Please design the threaded piece that holds a small belt-drive motor to its mounting plate, two per robot, 1,200 a year. One goes on each side of the shaft and serves two screws. The motor slides 2 mm to tension the belt, and nobody can reach behind the plate to hold a nut.

Measure from the motor's axis and the plate's far face. The M4 × 14 screws come through a 6.5 mm motor flange and the slotted 3.04 mm plate, 24.75 mm to each side and 24.75 mm up and down. The motor's 50 mm pilot ends 0.04 mm below the plate's face. The belt's edge runs 5.8 mm above it. Hexagonal posts, 9.2 mm over their corners, stand 37 mm to each side. A 49 mm pulley lies 53.3 mm below the axis.

The motor gives 1.3 N m at its peak; allow 200 N of belt pull. It is dry inside.

One bar with two M4 threads does the work of two nuts: each screw keeps the other's thread from turning, and the bar slides along with the motor.

The screws leave 14 − 6.5 − 3.04 = 4.5 mm for thread. Sheet of 4.76 mm uses all of it and stays 1 mm under the belt.

The bar is 59 mm long and 10.5 mm wide. Its outer edge lies 6 mm from the screws, which leaves about 1.6 mm to the posts. The inner edge is hollowed to a 52 mm circle round the motor's axis. The pilot ends only 0.04 mm below the plate's face, so with a thin sheet it could stand proud and lift a straight bar. At the middle 4.75 mm of width remains, and the threads are untouched. The lower end clears the pulley by over 6 mm.

S235 is laser-cut, then drilled and tapped. Tumbling takes off the burrs, and zinc protects it.

The part in CadQuery (millimetres):

```python
"""Nut bar. The origin lies midway between its two screws, on the plate's far face; the motor's axis is at x = -24.75."""

import math
import cadquery as cq

WRIST_SERVO_BOLT_CIRCLE = 70
WRIST_SERVO_PILOT = 50
TAPPED_T = 4.76

MOTOR_SCREW_X = WRIST_SERVO_BOLT_CIRCLE / math.sqrt(8)
NUT_BAR_THREADS = [(0, -MOTOR_SCREW_X), (0, MOTOR_SCREW_X)]

bar = (  # slides with the motor when the belt is tensioned
    cq.Workplane("XY")
    .moveTo((6 - 4.5) / 2, 0)
    .rect(6 + 4.5, 2 * 29.5)
    .extrude(TAPPED_T)
    .edges("|Z")
    .fillet(2)
)
pilot_room = (  # room for the motor's pilot
    cq.Workplane("XY")
    .moveTo(-MOTOR_SCREW_X, 0)
    .circle((WRIST_SERVO_PILOT + 2) / 2)
    .extrude(TAPPED_T)
)
threads = cq.Workplane("XY").pushPoints(NUT_BAR_THREADS).circle(4 / 2).extrude(TAPPED_T)

result = bar.cut(pilot_room).cut(threads)
```
